- Closes the end of a hollow frame beam on a spraying drone and holds the cables that leave it.
- The beam's inside is 27 mm wide and 77 mm high. Datum: the middle of that opening.
- Right-hand beam: one braided power bundle, 14.5 mm thick. Left-hand beam: a 5.5 mm bus cable and a 3 mm video cable. Both ends of each beam need closing.
- A foam seal lies against the beam's end. Its only opening is 18 mm across, centred 27 mm above the datum, and all cables must pass through it.
- One end of each cable gets its terminals after threading.
- Pesticide mist and hose water; no load beyond the cables' weight.
- 40,000 a year. One kind for all four beam ends, please.

The plug must grip in a plain box section and fit both cable sets. I cut it from 6 mm EPDM sheet on a steel-rule die: it is flat, and the rubber stands up to water and spray.

It measures 28 × 78 mm, 1 mm over the opening each way, so it holds by its own squeeze.

One half has the 14.5 mm hole, 27 mm from the middle. The other half has the 5.5 and 3 mm holes, 24 and 32.5 mm from the middle. Turned over, the same plug serves the other beam, and either set comes up inside the foam's 18 mm opening. The holes not in use then lie low, where the foam covers them. At least 4 mm of rubber is left between holes and to the edges.

The holes have no slits, since the cables are threaded before their last terminals go on.

CAD program (CadQuery, mm):

```python
"""Beam plug."""

import cadquery as cq

SQUEEZE = 1
FLOOR_Z = 440
EAR_T = 6
BEAM_W = 30
BEAM_H = 80
BEAM_WALL = 1.5
BEAM_TOP = FLOOR_Z + EAR_T + BEAM_H
BEAM_WAY_Z, BUS_WAY_Z, VIDEO_WAY_Z, PLUG_T = 513, 510, 518.5, 6

LINK_D = 14.5
BEAM_PLUG = (BEAM_W - 2 * BEAM_WALL + SQUEEZE, BEAM_H - 2 * BEAM_WALL + SQUEEZE)
BEAM_WAYS = [((0, up * (z - BEAM_TOP + BEAM_H / 2)), d)  # for the power link or, turned over, the bus link and the video lead
             for up, z, d in ((1, BEAM_WAY_Z, LINK_D), (-1, BUS_WAY_Z, 5.5), (-1, VIDEO_WAY_Z, 3))]

plug = (
    cq.Workplane("XY")
    .box(*BEAM_PLUG, PLUG_T, centered=(True, True, False))
    .edges("|Z")
    .fillet(1)
)
for at, d in BEAM_WAYS:
    plug = plug.faces(">Z").workplane(origin=(0, 0, 0)).pushPoints([at]).hole(d)

result = plug
```
